In a lockable swinghandle, this sliding latch holds the folded lever to its housing against 750 N, yields when the lever is pushed shut, and is drawn back by the key. Taking the cylinder's axis and the face of a retaining plate as zero, the latch slides between that plate and a face 6 mm in front of it, and between posts 13.5 apart that stand from 25.7 to 34.7 above the axis and reach 15.4 mm to each side; the housing's ledge has its edge at 35.5 and its rear face 5.8 in front of the plate. The cylinder is 22 mm across; its 6 mm wide bit, 15 mm in reach, turns from upright to the right, 8.4 to 17.4 behind the plate; a 4.4 mm spring, 16 long, pushes upward from 15.3; and a side wall stands 13.6 from the centre, starting 3.2 in front of the plate. It is greased, and 20,000 are made yearly.

The shape joins a thick slider, a thin leg and a finger at another depth, which suits a zinc die casting; nickel plating and grease help it slide.

The slider is 13 mm wide and 5.8 thick, with 0.2 mm of play in its depth. Its nose reaches 3 mm behind the ledge, and 750 N over 13 x 5.8 mm is only 10 MPa in shear. A 27° ramp at the back of the nose turns the closing push into a sliding movement.

One leg, 3.8 mm wide, runs down beside the cylinder, rebated to pass the side wall. Its top corner rests against a post, which sets the nose's position. The finger at its foot reaches back to the middle of the bit, which pushes it down about 4.9 mm: the 3 mm hold and nearly 2 to spare. Forced 5.5 mm, the slider's hollow lands on the cylinder, and a gusset backs the finger. A 5 mm slot takes the spring.

The part in CadQuery (millimetres):

```python
"""Catch. A slider with a ramped nose. The cylinder's bit pushes down the finger on its leg, which runs between cylinder and side wall.

X points right, Y up and Z to the front; the cylinder's axis lies at Y 35 and the retaining plate's face at Z 6.8.
"""

import math
import cadquery as cq

DRAFT = 1
LOCK_Y = 35  # the cylinder's axis
LEDGE_Y, LEDGE_Z = 70.5, 12.6  # the catch hooks behind it
WINDOW_W = 32.4
SKIRT_GAP, SKIRT_T, SKIRT_Z = 0.8, 1.8, 10  # the side wall: its gap to the housing's opening (WINDOW_W wide), its thickness, and the Z where it starts
GUIDE_L = 9
GUIDE_Y = LEDGE_Y - SKIRT_GAP - GUIDE_L / 2
PLATE_Z = 6.8
LOCK_D = 22
LOCK_Z = 26.4
BIT_W = 6
BIT_Z = LOCK_Z - 32.5
CATCH_W, CATCH_L, CATCH_LEG, FINGER_L, CATCH_GRIP, CATCH_STROKE, CATCH_PLAY = 13, 26, 15, 5, 3, 5, 0.2
CATCH_SPARE = 0.5  # forced so far past the key's stroke, it lands on the cylinder
CATCH_BACK, CATCH_T, NOSE_Y = PLATE_Z, LEDGE_Z - PLATE_Z, LEDGE_Y + CATCH_GRIP
CATCH_FOOT = LOCK_Y - BIT_W / 2 + CATCH_STROKE - FINGER_L
REBATE_X, REBATE_Z = WINDOW_W / 2 - SKIRT_GAP - SKIRT_T - 0.3, SKIRT_Z - 0.4  # in its leg, which runs along the side wall
GUSSET_L, GUSSET_H = 10, 4  # from the finger's middle up the leg
RAMP_ANGLE, NOSE_LAND, NOSE_EDGE = 27, 0.8, 0.3
CATCH_RAMP = [(NOSE_Y - (CATCH_T - NOSE_LAND) * math.tan(math.radians(RAMP_ANGLE)), CATCH_BACK), (NOSE_Y, LEDGE_Z - NOSE_LAND)]
SPRING_D = 4.4
SPRING_L = 16
SPRING_Y = 50.3

shoulder, leg_in, bend = GUIDE_Y - GUIDE_L / 2, LOCK_D / 2 + CATCH_PLAY, LOCK_Y + CATCH_STROKE + CATCH_SPARE - CATCH_PLAY
leg_x, leg_w = (leg_in + CATCH_LEG) / 2, CATCH_LEG - leg_in
finger_y = CATCH_FOOT + FINGER_L / 2

outline = (
    cq.Sketch()
    .push([(0, NOSE_Y - CATCH_L / 2)])
    .rect(CATCH_W, CATCH_L)
    .push([(CATCH_LEG / 2, (CATCH_FOOT + shoulder) / 2)])
    .rect(CATCH_LEG, shoulder - CATCH_FOOT)
    .push([(0, (CATCH_FOOT + bend) / 2)])
    .rect(2 * leg_in, bend - CATCH_FOOT, mode="s")
    .push([(0, bend)])
    .circle(leg_in, mode="s")
    .push([(0, (bend + SPRING_Y + SPRING_L) / 2)])
    .rect(SPRING_D + 0.6, SPRING_Y + SPRING_L - bend, mode="s")
    .reset()
    .clean()
    .vertices()
    .filter(lambda v: v.Center().y < LEDGE_Y and abs(v.Center().y - bend) > 1)
    .fillet(0.3)
    .reset()
)
body = cq.Workplane("XY", origin=(0, 0, CATCH_BACK)).placeSketch(outline).extrude(CATCH_T, taper=DRAFT)

finger = (
    cq.Workplane("XY", origin=(leg_x, finger_y, CATCH_BACK))
    .placeSketch(cq.Sketch().rect(leg_w, FINGER_L).vertices().fillet(0.5).reset())
    .extrude(BIT_Z - CATCH_BACK, taper=DRAFT)
)

gusset = (
    cq.Workplane("XY", origin=(leg_x, finger_y + GUSSET_L / 2, CATCH_BACK))
    .rect(leg_w, GUSSET_L)
    .extrude(-GUSSET_H, taper=DRAFT)
    .intersect(
        cq.Workplane("YZ")
        .polyline([(finger_y, CATCH_BACK - GUSSET_H), (finger_y + GUSSET_L, CATCH_BACK), (finger_y, CATCH_BACK)])
        .close()
        .extrude(2 * CATCH_LEG)
    )
)

rebate = (
    cq.Workplane("XY", origin=(REBATE_X, 0, REBATE_Z))
    .rect(CATCH_LEG, NOSE_Y, centered=False)
    .extrude(CATCH_T, taper=-DRAFT)
)

ramp = (
    cq.Workplane("YZ")
    .polyline([CATCH_RAMP[0], (NOSE_Y, CATCH_BACK), CATCH_RAMP[1]])
    .close()
    .extrude(CATCH_W, both=True)
)
nose_edge = (
    cq.Workplane("YZ")
    .polyline([(NOSE_Y, LEDGE_Z - NOSE_EDGE), (NOSE_Y, LEDGE_Z), (NOSE_Y - 1.5 * NOSE_EDGE, LEDGE_Z)])
    .close()
    .extrude(CATCH_W, both=True)
)

result = body.union(finger).union(gusset).cut(rebate).cut(ramp).cut(nose_edge)
```
